On the flat top of a servo motor, a 200 V power lead enters the body and needs a cover against water and pulling. Take the midpoint between two M3 screws, 31 mm apart across the motor, as datum, x rearward, heights from the flat. An earth screw at x = 1 mm and a plug's window, 15 mm across, at 8.5 mm must be enclosed. The lead, 6.5 mm thick, lies 7.5 mm high and leaves forward in a rubber grommet with a 9.6 mm neck. Its crimped flange, 15.4 mm wide, 10.4 mm high and 4 mm long, starts at x = −8.2 mm and must not move or turn. The lead is connected before the cover goes on. A flat rubber gasket below is 1.5 mm thick and is to be pressed to 1.2 mm; spacers on the screws, 4.5 mm across with 8 mm flanges, bear down 5 mm above the flat. Height is limited to 20 mm. 20,000 yearly.

Since the lead is connected first, the cover is a hood, open below and set down over it. I mould it in glass-filled PBT of V0 grade: it insulates, stands the motor's warmth and doesn't carry a flame.

Two ribs hang from the roof and form a pocket round the crimped flange with 0.1 mm of play at its narrowest. With the side walls they stop pull, push and twist. The grommet's gate is an arch that flares downward by 8° and is open below, so the hood wedges the rubber onto the lead as it comes down. Ribs and gate all clear the mould in one direction, without a slide.

Walls are 2 mm. Under them a bead 1 mm wide and 0.4 mm high is the only part of the hood that presses the gasket, so the small screws give enough pressure. The screws stand outside the walls, in a base 3.4 mm thick, with 4.7 mm holes for the spacers. The top is 15 mm above the flat.

The part in build123d (millimetres):

```python
"""Outlet block. A hood that is set down over the lead once that is plugged in and earthed.

The origin is midway between the screws, with x to the rear; z = 0 is the foot of the walls, 1.6 above the motor's flat.
The stations among the sizes below, such as BLOCK_FRONT and RELIEF_RING_AT, run from the motor's mounting face, 72 in front of the screws.
"""

import math
from functools import cache
from build123d import *

DRAFT = 1
FORMER_DRAFT = 0.5
BLOCK_FRONT, BLOCK_STEP, BLOCK_WING, BLOCK_REAR = 58.5, 67, 77, 86
BLOCK_NOSE_W, BLOCK_WING_W, BLOCK_BASE_W, BLOCK_H, BLOCK_BASE_T, BLOCK_WALL = 20, 34, 40, 13.4, 3.4, 2
BLOCK_SCREW_AT, BLOCK_SCREW_SPAN = 72, 31
GASKET_FITTED = 1.2
BEAD_W = 1
BEAD_H = 0.4
BLOCK_AT = GASKET_FITTED + BEAD_H
SPACER_HOLE = 4.7
LEAD_AXIS_H = 7.5
POWER_D = 6.5
GROMMET_HOLE = 9
GATE_FLARE = 8
RELIEF_RING = (15.4, 10.4, 4)
RELIEF_RING_AT = 63.8
RELIEF_RING_END = RELIEF_RING_AT + RELIEF_RING[2]
BULKHEAD_T, BLOCK_RIB_T, POCKET_PLAY = 1.5, 1.2, 0.1


def lean(height, degrees):
    return height * math.tan(math.radians(degrees))


def outline(corners, plane=Plane.XY):
    """A sketch through corners (x, y) or (x, y, radius)."""
    area = sum(a[0] * b[1] - b[0] * a[1] for a, b in zip(corners, [*corners[1:], corners[0]]))
    with BuildSketch(plane) as sketch:
        Polygon(*[c[:2] for c in (corners if area > 0 else corners[::-1])], align=None)
        for x, y, radius in (c for c in corners if len(c) > 2):
            fillet(sketch.vertices().sort_by_distance((x, y, 0))[0], radius)
    return sketch.sketch


def inset(corners, gap):
    """The corners of an outline that runs anticlockwise, moved inward by gap."""
    moved = []
    for a, b, c in zip([corners[-1], *corners], corners, [*corners[1:], corners[0]]):
        into, out = (Vector(b[:2]) - Vector(a[:2])).normalized(), (Vector(c[:2]) - Vector(b[:2])).normalized()
        shift = Vector(0, 0, 1).cross(into + out) * (gap / (1 + into.dot(out)))
        moved.append((b[0] + shift.X, b[1] + shift.Y, *[r - gap if into.cross(out).Z > 0 else r + gap for r in b[2:]]))
    return moved


def drafted(corners, z, height, degrees):
    """The two sections of a loft that rises from z and leans in by its draft."""
    return [outline(corners, Plane.XY.offset(z)), outline(inset(corners, lean(height, degrees)), Plane.XY.offset(z + height))]


NOSE, STEP, WING, TAIL = (s - BLOCK_SCREW_AT for s in (BLOCK_FRONT, BLOCK_STEP, BLOCK_WING, BLOCK_REAR))
BLOCK_BASE = [(NOSE, -BLOCK_BASE_W / 2, 3), (TAIL, -BLOCK_BASE_W / 2, 1.5), (TAIL, BLOCK_BASE_W / 2, 1.5), (NOSE, BLOCK_BASE_W / 2, 3)]
BLOCK_SCREWS = [(0, side * BLOCK_SCREW_SPAN / 2) for side in (-1, 1)]
GROMMET_H = LEAD_AXIS_H - BLOCK_AT
BLOCK_SIDE = [(NOSE, -BLOCK_NOSE_W / 2, 2.6), (WING, -BLOCK_NOSE_W / 2, 0.8), (WING, -BLOCK_WING_W / 2, 2.6), (TAIL, -BLOCK_WING_W / 2, 2.6)]
BLOCK_PLAN = [*BLOCK_SIDE, *[(x, -y, r) for x, y, r in BLOCK_SIDE[::-1]]]


def gateway(r, drop, flare, plane):
    """A sketch that arches over the lead at radius r, and whose sides flare down to drop below it."""
    apex = r / math.sin(math.radians(flare))
    return outline([(-lean(apex + drop, flare), -drop), (lean(apex + drop, flare), -drop), (0, apex, r)], plane)


def across_lead(x):
    return Plane((x, 0, GROMMET_H), x_dir=(0, 1, 0), z_dir=(1, 0, 0))


def block_rib(front, rear):
    """It runs from wall to wall, and hangs from the roof down to the block's foot."""
    wall = BLOCK_NOSE_W / 2
    return drafted([(front, -wall), (rear, -wall), (rear, wall), (front, wall)], 0, BLOCK_H, -FORMER_DRAFT)


@cache
def block_room():
    """Two ribs, the walls and the roof form a pocket for the relief ring: it can't be pulled out, pushed in or turned."""
    play = POCKET_PLAY + lean(BLOCK_H - BLOCK_WALL, FORMER_DRAFT)  # at the foot; the ribs' draft narrows the pocket toward the roof
    front, rear = RELIEF_RING_AT - BLOCK_SCREW_AT - play, RELIEF_RING_END - BLOCK_SCREW_AT + play
    with BuildPart() as room:
        loft(drafted(inset(BLOCK_PLAN, BLOCK_WALL), 0, BLOCK_H - BLOCK_WALL, DRAFT), ruled=True)
        fillet(room.edges().group_by(Axis.Z)[-1], 0.35)
        for rib in ((front - BULKHEAD_T, front), (rear, rear + BLOCK_RIB_T)):
            loft(block_rib(*rib), ruled=True, mode=Mode.SUBTRACT)
        extrude(gateway(POWER_D / 2 + 0.2, GROMMET_H, 2, across_lead(NOSE + BLOCK_WALL + 1)), amount=-NOSE)
    return room.part


def grommet_gate(reach):
    """The way through the nose, open below; it runs out in front by reach."""
    with BuildPart() as gate:
        extrude(gateway(GROMMET_HOLE / 2, LEAD_AXIS_H, GATE_FLARE, across_lead(NOSE - reach)), amount=reach + BLOCK_WALL + 0.6)
    return gate.part


bead = (BLOCK_WALL - BEAD_W) / 2
with BuildPart() as block:
    loft(drafted(BLOCK_PLAN, 0, BLOCK_H, DRAFT), ruled=True)
    fillet(block.edges().group_by(Axis.Z)[-1], 0.8)
    loft(drafted(BLOCK_BASE, 0, BLOCK_BASE_T, DRAFT), ruled=True)
    with Locations((STEP, 0, BLOCK_H - 0.3)):
        Box(BLOCK_NOSE_W, BLOCK_WING_W, 1, align=(Align.MAX, Align.CENTER, Align.MIN), mode=Mode.SUBTRACT)
    add(block_room(), mode=Mode.SUBTRACT)
    # A narrow bead under the walls is all that presses the gasket
    loft(drafted(inset(BLOCK_PLAN, bead), 0, -BEAD_H, -10), ruled=True)
    loft(drafted(inset(BLOCK_PLAN, bead + BEAD_W), 0, -BEAD_H, 10), ruled=True, mode=Mode.SUBTRACT)
    with Locations(*BLOCK_SCREWS):
        Hole(SPACER_HOLE / 2)
    add(grommet_gate(1), mode=Mode.SUBTRACT)

result = block.part
```
